The torso cover of a robot stands just above a separate waist band, and its lower edge must not spring outward. Four small pieces fixed inside the torso do this by reaching down behind the band. Heights count from the torso's lower edge. There the torso's inner face has a radius of 186.4 mm, and it leans inward by 12.5° going up; the band's top is at −1.5 mm, where its inner radius is 186.8 mm, and it widens downward at the same slope. The torso is fitted by lowering it the last 9 mm, and removed by lifting it as far. The load is only the spring of a 3 mm ABS wall and a hand's pull. That makes 1,200 a year.

The piece has to follow a leaning wall above and go straight down below, so it is a strip of 2 mm DC01 with one 12.5° bend. Laser cutting and a press brake suit 1,200 a year, and zinc plating covers the cut edges.

The upper leg, 26 mm long and 20 mm wide, lies flat on the torso's inner face and is bonded there. The lower leg is 10.5 mm long from the bend, which sits 0.8 mm above the torso's edge. It therefore laps the band by 8.2 mm, less than the 9 mm lift, so the torso comes free before it is drawn away.

The leg hangs upright while the band widens downward. The gap is about 0.6 mm at the band's top edge, where it holds the torso, and over 2 mm at the tip. That is no lead-in: when the cover comes down, the tip passes the band's top edge with the same 0.6 mm, so a torso edge that springs out must be pressed in by hand until the tips are behind the band. It needs no holes.

The model, in build123d:

```python
"""Torso tongue."""

import math
from functools import cache
from build123d import *

TAPER = 12.5
SHEET = 2
TAB_W = 20
TAB_LEG = 26
TORSO_LIFT = 9


def sin(degrees):
    return math.sin(math.radians(degrees))


def cos(degrees):
    return math.cos(math.radians(degrees))


def shifted(points, by):
    """The line through points, moved to its left."""
    ways = [(Vector(b) - Vector(a)).normalized() for a, b in zip(points, points[1:])]
    lefts = [Vector(-w.Y, w.X) for w in (ways[0], *ways, ways[-1])]
    moved = [Vector(p) + (a + b) * by / (1 + a.dot(b)) for p, a, b in zip(points, lefts, lefts[1:])]
    return [(p.X, p.Y) for p in moved]


def outline(points, radii=()):
    """A closed sketch through points; radii pairs the number of a corner with its rounding."""
    with BuildSketch() as sketch:
        with BuildLine():
            Polyline(*points, close=True)
        make_face()
        for corner, radius in radii:
            fillet(sketch.vertices().sort_by_distance((*points[corner], 0))[0], radius)
    return sketch.sketch


def folded(t, *points):
    """Section of sheet that lies left of the line through points; bends have an inner radius of t."""
    radii = []
    for k, (a, b, c) in enumerate(zip(points, points[1:], points[2:]), 1):
        left = (Vector(b) - Vector(a)).cross(Vector(c) - Vector(b)).Z > 0
        radii += [(k, 2 * t if left else t), (-1 - k, t if left else 2 * t)]
    return outline([*points, *shifted(points, t)[::-1]], radii)


@cache
def make_torso_tongue():
    """Drops behind the waist band and keeps the torso's lower edge in.
    The origin lies on the outer face at the bend, 0.8 above that edge; x points outward, z up."""
    with BuildPart() as tongue:
        extrude(Plane.XZ * folded(SHEET, (0, -TORSO_LIFT - 1.5), (0, 0), (-TAB_LEG * sin(TAPER), TAB_LEG * cos(TAPER))), TAB_W / 2, both=True)
    return tongue.part


result = make_torso_tongue()
```
